The slew motor of a heavy robot stands upright on the turret and drives a large gear wheel below it. Design the gear on the motor's shaft. All levels count downward from the motor's mounting face.

- Motor shaft: 35 mm, 55 mm long, with a 10 × 8 key and an M10 thread in its end.
- Wheel: module 2.5, 116 teeth, between 81 and 109 mm; centre distance 170 mm.
- A ball bearing, 60 × 85 × 13 mm, sits in the turret's bore, which ends at 55 mm. It must come out upward together with the motor.
- Below the bearing the passage is 64 mm wide at its narrowest; the reducer's spigot begins at 110 mm.
- Peak torque 112 N·m, both ways, in semi-fluid grease.
- The shop can't grind tooth flanks.
- Yearly need: 150.

A centre distance of 170 mm with module 2.5 and 116 teeth leaves 20 teeth for the pinion. Their tips measure 55 mm, so a 60 mm bearing passes over them with 2.5 mm all round and leaves with the motor.

The teeth sit well beyond the shaft's end. The bearing, against a shoulder at 41 mm, therefore supports the pinion within 50 mm of the mesh's middle and relieves the motor's own bearings. At peak the tooth force is 112 / 0.025 = 4.5 kN, about 200 MPa at the root over 28 mm of face.

16MnCr5 is turned, slotted, hobbed and case-hardened; bore and bearing seat are ground last. A 42 mm neck lets the hob run out, and a 43 mm relief in the bore does the same for the keyway's slotting tool. An M10 screw passes through the solid middle into the shaft, its head sunk in the end.

CAD program (CadQuery, mm):

```python
"""Slew pinion."""

import math
import cadquery as cq

LEAD = 0.5
PLAY = 0.04
JOURNAL = 0.01
SLEW_PINION = (2.5, 20)  # module, teeth
BACKLASH = 0.1
BIG_KEY = (10, 8, 40, 5)  # DIN 6885: w, h, length, sunk; sunk: its depth in the shaft


def half_tooth(module, teeth, backlash, r):
    """Half the angle that an involute tooth of 20 degrees takes at radius r."""
    pitch_r, angle = module * teeth / 2, math.radians(20)
    there = math.acos(min(1, pitch_r * math.cos(angle) / r))
    return (math.pi * module / 2 - backlash) / (2 * pitch_r) + math.tan(angle) - angle - math.tan(there) + there


def spur_gaps(gear, start, end):
    m, count = gear
    r, step = m * count / 2, 2 * math.pi / count
    radii = [r - 1.25 * m, max(r - m, r * math.cos(math.radians(20))), r, r + m]

    def flank(k, side):
        turns = [k * step + side * half_tooth(m, count, BACKLASH, q) for q in radii]
        return [(q * math.cos(turn), q * math.sin(turn)) for q, turn in zip(radii, turns)]

    outline = cq.Workplane("XY", origin=(0, 0, start)).moveTo(*flank(0, -1)[0])
    for k in range(count):
        root, base, pitch, top = flank(k, -1)
        if k:
            outline = outline.lineTo(*root)
        outline = outline.lineTo(*base).threePointArc(pitch, top)
        root, base, pitch, top = flank(k, 1)
        outline = outline.lineTo(*top).threePointArc(pitch, base).lineTo(*root)
    toothed = outline.close().extrude(end - start)
    return cq.Workplane("XY", origin=(0, 0, start)).circle(r + 2 * m).extrude(end - start).cut(toothed)


def keyway_top(key, bore):
    w, h, length, sunk = key
    return bore / 2 + h - sunk + 0.2


def tip(gear):
    module, teeth = gear
    return module * (teeth + 2)


SLEW_BEARING_Z = 41  # the bearing passes the teeth with 2.5 to spare, and goes in and out with the motor

journal_r = (60 + JOURNAL) / 2
tip_r = tip(SLEW_PINION) / 2
bore_r = (35 + PLAY) / 2

outside = [
    (33 - LEAD, 5),
    (33, 5 + LEAD),
    (33, SLEW_BEARING_Z - LEAD),
    (33 - LEAD, SLEW_BEARING_Z),
    (journal_r, SLEW_BEARING_Z),
    (journal_r, 55 - LEAD),
    (journal_r - LEAD, 55),
    (tip_r, 55),
    (tip_r, 59),
    (21, 59),
    (21, 79),
    (tip_r, 79),
    (tip_r, 109 - LEAD),
    (tip_r - LEAD, 109),
]
inside = [
    (bore_r + LEAD, 5),
    (bore_r, 5 + LEAD),
    (bore_r, 51),
    (21.5, 51),
    (21.5, 55),
    (5.5 + LEAD, 55),
    (5.5, 55 + LEAD),
    (5.5, 97 - LEAD),
    (5.5 + LEAD, 97),
    (9, 97),
    (9, 109 - LEAD),
    (9 + LEAD, 109),
]

blank = cq.Workplane("XZ").polyline(outside + inside[::-1]).close().revolve(360, (0, 0), (0, 1))

keyway = cq.Workplane("XY", origin=(0, 0, 5)).box(
    keyway_top(BIG_KEY, 35), BIG_KEY[0] + PLAY, 51 - 5, centered=(False, True, False)
)

result = blank.cut(keyway).cut(spur_gaps(SLEW_PINION, 79, 109))
```
